An overhead hoist lifts a full wafer pod by this part.

- Load: 80 N, with a factor of 2. The hoist may bear as far out as the side edges.
- Datum: the wafers' axis; heights above the port's pins' feet.
- Hoist (SEMI E47.1): plate 142 square, underside at 330. Upward-opening 90° cone, 35 across at that height. V notches 5.7 deep, seen from the door: front edge 30 left, 0 and 50 right; rear 0 and 50 left; right side 0 and 30 forward; left side 0. Underside dimples 22 across: 65.3 ahead, and 37.5 behind on both side edges.
- Roof rails: a T slot entered from the rear, closed 34 ahead. At the axis it is 62 wide under lips at 318, with a 54 neck; all faces open 0.6° rearward. Roof at 306.2, falling 1.5° rearward.
- A strap tongue from each side, 30 x 2.8, ends 22 from the axis, centred at 328.2. It must lock the flange and drain its charge.
- Surface: 10^5 to 10^12 ohms a square.
- 30,000 a year.

At twice the pod's weight each side carries 80 N. Carbon-filled polycarbonate gives the strength and the surface resistance in one injection moulding.

Two legs stand on the roof, and their feet reach 3.8 mm under the rail lips, so no screw thread carries the pod. A foot sees 80 x 4/(69 x 3.0²/6) = 3.1 MPa. The plate is worse off: with the hoist at the very edge, 44 mm from the leg, it sees 80 x 44/(139 x 2.6²/6) = 22 MPa. That leaves out the 6 mm high rim. Along the front and rear edges the rim stiffens the plate, but its crest lies 4.5 mm from the neutral axis of the whole section, whose second moment is about 400 mm^4, and sees 80 x 44 x 4.5/400 = 40 MPa. Both are below the roughly 60 MPa that polycarbonate bears.

The feet follow the rails' 0.6° taper, so they run loose until the last of the slide and end with 0.2 mm of play.

Each leg has a window 2.7 mm high for the 2.8 mm tongue. The pinch makes the earth contact, and the tongue stops the flange sliding back. The window flares outward to guide the tongue in.

Outside the legs the underside rises by 0.6°, so that the tool's side slides can leave.

The part in build123d (millimetres):

```python
"""Robotic flange. The origin is on the wafers' axis, 166.5 above the feet of the port's pins; +x points to the door."""

from functools import cache
from math import cos, radians, sin, tan
from build123d import *

DRAFT = 1
PLAY = 0.2    # running clearance a side
PRESS = 0.1   # interference of a pressed fit
TAPER = 1.5
ROOF = 139.7
RAIL_IN = 31
RAIL_LIP = 4
RAIL_Z = 151.5
RAIL_STOP = 34
SKIN = 2.8
TONGUE_Y, TONGUE_Z, TONGUE_W = 22, 163.1, 30
FLANGE, FLANGE_Z, FLANGE_T, FLANGE_RIM, FLANGE_CORNER, NOTCH = 142, 163.5, 2.6, 6, 11, 5.7
NOTCHES = {0: (-30, 0, 50), 90: (-30, 0), 180: (0, 50), 270: (0,)}    # each edge's bearing, and the places along it
CONE_D, FLANGE_BEAD_Y, FLANGE_BEAD, BUTTON_D = 47, 38.5, (100, 12, 2), 15    # a bead's length, width and height
DIMPLES, DIMPLE_R, DIMPLE_H, DOME_AT = [(FLANGE / 2 - NOTCH, 0), (-37.5, FLANGE / 2), (-37.5, -FLANGE / 2)], 11, 4, 62.5
LEG_Y, LEG_X = 26.5, (-36, RAIL_STOP)
SIDE_VIEW = Plane.XZ    # sketches (x, z); its normal is -y
UP = (Align.CENTER, Align.CENTER, Align.MIN)


def slope(angle):
    return tan(radians(angle))


def outline(corners, grow=0):
    """A face through corners (u, v) or (u, v, radius), grown all round."""
    with BuildSketch() as sketch:
        turn = sum(a[0] * b[1] - a[1] * b[0] for a, b in zip(corners, corners[1:] + corners[:1]))
        Polygon(*[c[:2] for c in corners[::1 if turn > 0 else -1]], align=None)
        for corner in (c for c in corners if len(c) == 3):
            fillet(sketch.vertices().sort_by_distance((*corner[:2], 0))[0], corner[2])
        if grow:
            offset(amount=grow, kind=Kind.INTERSECTION)
    return sketch.face()


def both_sides(corners):
    """Corners of a half outline, followed by their mirror images in the first axis."""
    return corners + [(c[0], -c[1], *c[2:]) for c in corners[::-1]]


def turned(*corners):
    """A solid of revolution about z through corners (radius, z)."""
    with BuildPart() as part:
        with BuildSketch(Plane.XZ):
            add(outline(list(corners)))
        revolve()
    return part.part


def throat(plane, width, height):
    """A slot that is narrowest on the plane and flares along its normal, as a lead-in."""
    with BuildPart() as part:
        with BuildSketch(plane):
            Rectangle(width, height)
        extrude(amount=3.6, taper=-7)
        extrude(part.faces().sort_by_distance(plane.origin - plane.z_dir)[0], amount=0.6)
    return part.part


def roof(x):
    return ROOF + x * slope(TAPER)


def flange_outline(inset=0):
    half, notch, corner, corners = FLANGE / 2 - inset, NOTCH + 0.4 * inset, FLANGE_CORNER - 0.6 * inset, []
    for bearing, places in NOTCHES.items():
        edge = [(half, corner - half)]
        for p in sorted(places):
            edge += [(half, p - notch), (half - notch, p), (half, p + notch)]
        c, s = cos(radians(bearing)), sin(radians(bearing))
        corners += [(u * c - v * s, u * s + v * c) for u, v in edge + [(half, half - corner)]]
    return outline(corners)


@cache
def make_flange():
    top, (length, width, high) = FLANGE_Z + FLANGE_T, FLANGE_BEAD
    crown = (width ** 2 / 4 + high ** 2) / (2 * high)
    with BuildPart() as blank:
        with BuildSketch(Plane.XY.offset(FLANGE_Z)):
            add(flange_outline())
        extrude(amount=FLANGE_RIM, taper=DRAFT)
        fillet(blank.edges().group_by(Axis.Z)[-1], 1)
    with BuildPart() as bead:
        add(turned(*both_sides([(0, (length - width) / 2 + crown), (crown, (length - width) / 2 + crown, crown - 0.1)])), rotation=(0, 90, 0))
        split(bisect_by=Plane.XY.offset(crown - high - 0.5))
    with BuildPart() as tops:
        # Two round beads, each with a button at its rear end, and three domes over the hoist's locating dimples
        for y in (FLANGE_BEAD_Y, -FLANGE_BEAD_Y):
            with Locations((0, y, top + high - crown)):
                add(bead.part)
            with Locations(((BUTTON_D - length) / 2 - 1, y, top)):
                add(turned((0, -0.5), (BUTTON_D / 2 + 0.3, -0.5), (BUTTON_D / 2 - 1.5, high + 0.3, 3), (0, high + 0.3)))
        with Locations(*[(min(x, DOME_AT), max(min(y, DOME_AT), -DOME_AT), FLANGE_Z) for x, y in DIMPLES]):
            add(turned((0, 1), (DIMPLE_R + 1, 1), (DIMPLE_R + 1, 2), (4, 5, 8), (0, 5)))
        add(blank.part, mode=Mode.INTERSECT)
    with BuildPart() as part:
        add(blank.part)
        with BuildSketch(Plane.XY.offset(top)):
            add(flange_outline(3.4))
        extrude(amount=FLANGE_RIM, taper=-8, mode=Mode.SUBTRACT)
        add(tops.part)
        with Locations(*[(x, y, FLANGE_Z) for x, y in DIMPLES]):
            Cone(DIMPLE_R, 0.5, DIMPLE_H, align=UP, mode=Mode.SUBTRACT)
        # The underside rises outward from the legs, for the slides
        with BuildSketch(Plane.YZ):
            add(outline([(LEG_Y + 2, FLANGE_Z), (LEG_Y + 52, FLANGE_Z), (LEG_Y + 52, FLANGE_Z + 50 * slope(0.6))]))
            mirror(about=Plane.YZ)
        extrude(amount=FLANGE, both=True, mode=Mode.SUBTRACT)
        # Centring cone, 35 across at 45 degrees
        r = CONE_D / 2
        with Locations((0, 0, FLANGE_Z)):
            add(turned((0, -4), (r - 6.5, -4), (r - 1.5, 1), (r + 6, 1), (r + 6, FLANGE_T - 0.3), (r + 3, FLANGE_T + 0.6, 3), (r + 1.5, FLANGE_RIM, 1.5), (0, FLANGE_RIM)))
            add(turned((0, -1.5), (r - 7.5, -1.5), (r, FLANGE_RIM), (0, FLANGE_RIM)), mode=Mode.SUBTRACT)
        # Legs stand on the roof; their feet slide under the lips of the rails, which take the hoist's load
        add(flange_legs())
    return part.part


def tongue_window():
    """Pinches the strap's tongue, which locks the flange and earths it."""
    y = LEG_Y - 2.5
    return throat(Plane((0, y, TONGUE_Z - SKIN / 2 - (y - TONGUE_Y) * slope(1.25)), x_dir=(1, 0, 0), z_dir=(0, 1, 0)), TONGUE_W + 0.3, SKIN - PRESS)


def flange_legs():
    with BuildPart() as part:
        for x in LEG_X:
            open_by = -x * slope(0.6) - PLAY
            y, z = RAIL_IN + open_by, RAIL_Z + open_by
            leg = y - RAIL_LIP
            with BuildSketch(Plane.YZ.offset(x)):
                add(outline([(leg - 3.2, FLANGE_Z + 1), (leg - 2.7, roof(x)), (leg - 0.2, roof(x)), (leg, z - 3), (y, z - 2.8), (y, z - 0.1), (leg, z), (leg, FLANGE_Z + 1)]))
        loft(ruled=True)
        with BuildSketch(SIDE_VIEW):
            add(outline([(LEG_X[0] + 0.6, ROOF - 5), (LEG_X[1] - 0.6, ROOF - 5), (LEG_X[1], FLANGE_Z + 2), (LEG_X[0], FLANGE_Z + 2)]))
        extrude(amount=-FLANGE, mode=Mode.INTERSECT)
        add(tongue_window(), mode=Mode.SUBTRACT)
        mirror(about=Plane.XZ)
    return part.part


result = make_flange()
```
